- Carries a warehouse robot's battery and slides out at the rear for exchange.
- Datum: drawer underside, robot midline, rear end faces of the two rails.
- Rails: grooves 5 high, their floors 315 apart, running 124 forward from the datum; at each end they flare by 3 above and below over the last 3.
- Rail ends: M5 threads 150 each side of the midline, 10.5 below the underside; the drawer stops here.
- Battery: 5.8 kg, 170 x 284, centred 40 ahead of the datum; M5 threads from below at ±60 lengthwise and ±118 across.
- Rear cover: seats 71 behind the datum; two M4 screws at ±60, 20 up.
- Range sensor: just forward of that same plane, looking rearward, 46 up; M3 screws at ±27, two 14 mm lenses at ±10.
- Castor studs, 62 behind the datum and 92 each side of the midline, end 2 below the underside, and the drawer passes over them.
- Fitters pull it by hand, 600 robots a year.

One bent sheet can be tray, stop, handle and sensor mount, so I use 4 mm 5052-H32, which bends well at an inside radius of 4.

Thickness comes from the castor studs. Taking the battery as loose weight on a strip 115 wide and 314 long, 4 mm sags about 0.5 mm. Sheet of 2 mm would sag eight times as much and drag on the studs 2 mm below. Thickness does not stop the drawer tipping, though. The flared last 3 mm of the grooves bear nothing, so once it is 40 - 3 = 37 mm out, the battery's weight lies behind its support. The grooves leave 1 mm of play: with 30 mm still in the rails, the tail would sink (62 + 3) / (30 - 3) = 2.4 mm at the studs, and so strike them. Nothing catches the drawer at the end either, so the fitter must carry its tail from 30 mm onward, before it can tip.

The front corners taper 4 mm over 12 to enter the grooves. At the rear, two 14 mm ears bend down against the rail ends; their 6 mm holes give the M5 screws some room. The middle bends up into a 140 mm wide upstand, with a 42 x 20 opening for the sensor and holes for the cover's clinch nuts. Two 24 mm finger holes beside the sensor serve as the handle. Left square, their edges could cut a pulling hand, so I have them broken by 0.3 mm on both faces, and likewise the sheet's outline, by which the fitter carries the tail. The clinch nuts' holes stay square, since the nuts need the full edge to grip.

The part in CadQuery (millimetres):

```python
"""Battery drawer.

The origin is on the floor at the robot's middle, with x forward and z up:
the drawer's underside lies at z = 82, and the rails' rear ends at x = -179.
"""

import cadquery as cq

SIDES = (-1, 1)
CLEAR = {2.5: 2.9, 3: 3.4, 4: 4.5, 5: 5.5, 6: 6.6, 8: 9}  # clearance holes, ISO 273
CLINCH = {4: (5.4, 7.9, 2), 5: (6.4, 8.7, 2), 6: (8.7, 11, 4)}  # self-clinching nuts: hole, body, height


def corners(x, y):
    return [(i * x, j * y) for i in SIDES for j in SIDES]


COVER_T = 3
POCKET_X = 253
END_SCREWS = [(s * 66, 283) for s in SIDES] + [(s * 60, 102) for s in SIDES]
WINDOW_Z = 128
TUB_T = 4
TUB_X = 187
TUB_FLAT_X = TUB_X - 2 * TUB_T
DRAWER_T = 4
DRAWER_Z = 82
DRAWER_TOE = -54
DRAWER_Y = 157
EAR_W, DRAWER_HOLE, GRIP_HOLE, GRIP_Y = 14, 6, 24, 52
RAIL_Z = 65
DRAWER_SCREWS = [(s * (DRAWER_Y - EAR_W / 2), RAIL_Z + 6.5) for s in SIDES]
BATTERY_L = 170
BATTERY_SCREWS = corners(60, 118)
BATTERY_X = DRAWER_TOE - BATTERY_L / 2
RANGE_SCREWS = [(s * 27, 0) for s in SIDES]


def bent(y, path, thickness, radius):
    """The edge of a bent sheet whose middle follows path: level towards the rear, then up or down."""
    (start, z), (x, _), (_, end) = path
    h = thickness / 2
    s = 1 if end > z else -1
    bend_x, bend_z = x + h + radius, z + s * (h + radius)
    return (
        cq.Workplane("XZ", origin=(0, y, 0))
        .moveTo(start, z - s * h)
        .lineTo(bend_x, z - s * h)
        .tangentArcPoint((x - h, bend_z), relative=False)
        .lineTo(x - h, end)
        .lineTo(x + h, end)
        .lineTo(x + h, bend_z)
        .tangentArcPoint((bend_x, z + s * h), relative=False)
        .lineTo(start, z + s * h)
        .close()
    )


def drill(points, diameter, plane="XY", centre=(0, 0)):
    """Holes through the piece, as a tool to cut with."""
    return cq.Workplane(plane).center(*centre).pushPoints(points).circle(diameter / 2).extrude(700, both=True)


UPSTAND_Y, UPSTAND_TOP = END_SCREWS[3][0] + 10, WINDOW_Z + 20


def sensor_holes(body):
    """In the upstand that carries a range sensor and the foot of an end cover."""
    opening = cq.Sketch().rect(42, 20).vertices().fillet(4)
    window = cq.Workplane("YZ").center(0, WINDOW_Z).placeSketch(opening).extrude(-POCKET_X)
    return (
        body.cut(window)
        .cut(drill(RANGE_SCREWS, CLEAR[3], "YZ", (0, WINDOW_Z)))
        .cut(drill(END_SCREWS[2:], CLINCH[4][0], "YZ"))
    )


t, mid, ear, back = DRAWER_T, DRAWER_Z + DRAWER_T / 2, -TUB_FLAT_X - DRAWER_T / 2, COVER_T - POCKET_X + DRAWER_T / 2
root, tail = ear + 3 * t, DRAWER_Y - EAR_W - t
half = [
    (DRAWER_TOE, DRAWER_Y - 4),
    (DRAWER_TOE - 12, DRAWER_Y),
    (root, DRAWER_Y),
    (root, tail),
    (BATTERY_X - BATTERY_L / 2 + t, tail),
    (back + 3 * t, UPSTAND_Y),
]

drawer = (
    cq.Workplane("XY", origin=(0, 0, DRAWER_Z))
    .polyline(half + [(u, -v) for u, v in half[::-1]])
    .close()
    .extrude(t)
)
for y, _ in DRAWER_SCREWS:
    drawer = drawer.union(
        bent(y, [(root, mid), (ear, mid), (ear, RAIL_Z - 2)], t, t).extrude(EAR_W / 2, both=True)
    )
drawer = drawer.union(
    bent(0, [(back + 3 * t, mid), (back, mid), (back, UPSTAND_TOP)], t, t).extrude(UPSTAND_Y, both=True)
)
drawer = (
    sensor_holes(drawer)
    .cut(drill([(s * GRIP_Y, WINDOW_Z) for s in SIDES], GRIP_HOLE, "YZ"))
    .cut(drill(DRAWER_SCREWS, DRAWER_HOLE, "YZ"))
    .cut(drill(BATTERY_SCREWS, CLEAR[5], centre=(BATTERY_X, 0)))
)

result = drawer
```
